- Thermal overload sensor of one pole in a DC circuit breaker. It has to push the trip bar once the pole's heater strap reaches about 140 °C, starting from 20 °C.
- Datum: the lower edge of the strap's flat upright face, which is 16 mm wide and flat for 5 mm upward. The sensor joins it there and takes its heat.
- It pushes the head of an M3 socket screw on the trip bar, 32 mm above the datum and 0.1 mm away when cold.
- Tripping takes 15 N at the screw over 1.2 mm of travel.
- The screw is adjusted with a hexagon key from the far side of the sensor, along the screw's axis.
- The pole's chamber is 29 mm wide.
- 8,000 a year.

A plain strip of TB 20110 bimetal does this without any moving joint. It is brazed over 5 mm, which leaves 27 mm free up to the screw.

At 1 mm thick it bends 20.8×10⁻⁶ × 27² / 1 = 0.015 mm per kelvin. Its stiffness at the screw, for 16 mm of width, is about 27 N/mm. It must close 0.1 mm, travel 1.2 mm and flex another 15 / 27 = 0.55 mm to build up the force: 1.85 mm, or about 120 K. From 20 °C that means tripping near 140 °C. The screw takes up the scatter, and the setting still has to be proved by test.

The strip is as wide as the strap, so it takes heat over the full face. It is 36 mm long and ends 4 mm beyond the screw's axis. A 3.4 mm hole on that axis passes the key, while the screw's head bears on the metal round it.

A compound die pierces and blanks it in one stroke.

The high-expansion side has to lie against the strap, or the strip bends away from the screw and the pole never trips on overload. A plain blank would fit either way round, so one upper corner is cut off by 3 × 3 mm: the right one, seen from the high-expansion side. The brazing jig fills that corner and takes the strip only the right way. The cut lies beyond the screw's axis, so it changes neither the bend nor the stiffness there. The same die cuts it, with the bimetal always fed the same side up; the first blank off each coil is held upright by its lower end, with the cut corner at the viewer's upper right, and warmed: its upper end has to bend away from the viewer. If it bends toward the viewer, the coil is wrong side up.

CAD program (OpenSCAD, mm):

```openscad
/*
Bimetal of a 200 A release. It bends 0.015 a kelvin and trips at about 140 C.

z = 0 is the breaker's back; the datum, at the strip's lower edge, lies at z = 13. The face at y = 0 is the high-expansion side and is brazed to the strap, and the screw lies toward +y.

A key through its hole sets it to 250 A in air of 40 C, between 1.05 and 1.3 x 200 A, IEC 60947-2; in air of 70 C it still carries 200 A.
*/

$fn = 96;

TRIP_BUTTON_AT = [-41, -36];
CHAMBER_FLOOR = 7;
LEAD_W = 16;
LEAD_T = 3;
LEAD_TOP = CHAMBER_FLOOR + LEAD_T;
TRIP_BAR = [TRIP_BUTTON_AT[1], 58];
SETTING_Z = -13;
KEY_WAY = 3.4;
BIMETAL = [LEAD_W, 1, 36];
CORNER_CUT = 3;  // the brazing jig takes the strip only one way round

wide = BIMETAL[0];
thick = BIMETAL[1];
long = BIMETAL[2];

module rounded_rectangle(size, r) {
    offset(r = r)
        square([size[0] - 2 * r, size[1] - 2 * r], center = true);
}

module strip() {
    translate([0, thick, 0])
        rotate([90, 0, 0])
            linear_extrude(height = thick)
                difference() {
                    translate([0, LEAD_TOP + LEAD_T + long / 2])
                        rounded_rectangle([wide, long], 1);
                    translate([0, TRIP_BAR[1] + SETTING_Z])
                        circle(d = KEY_WAY);
                    translate([wide / 2, LEAD_TOP + LEAD_T + long])
                        circle(r = CORNER_CUT, $fn = 4);
                }
}

strip();
```
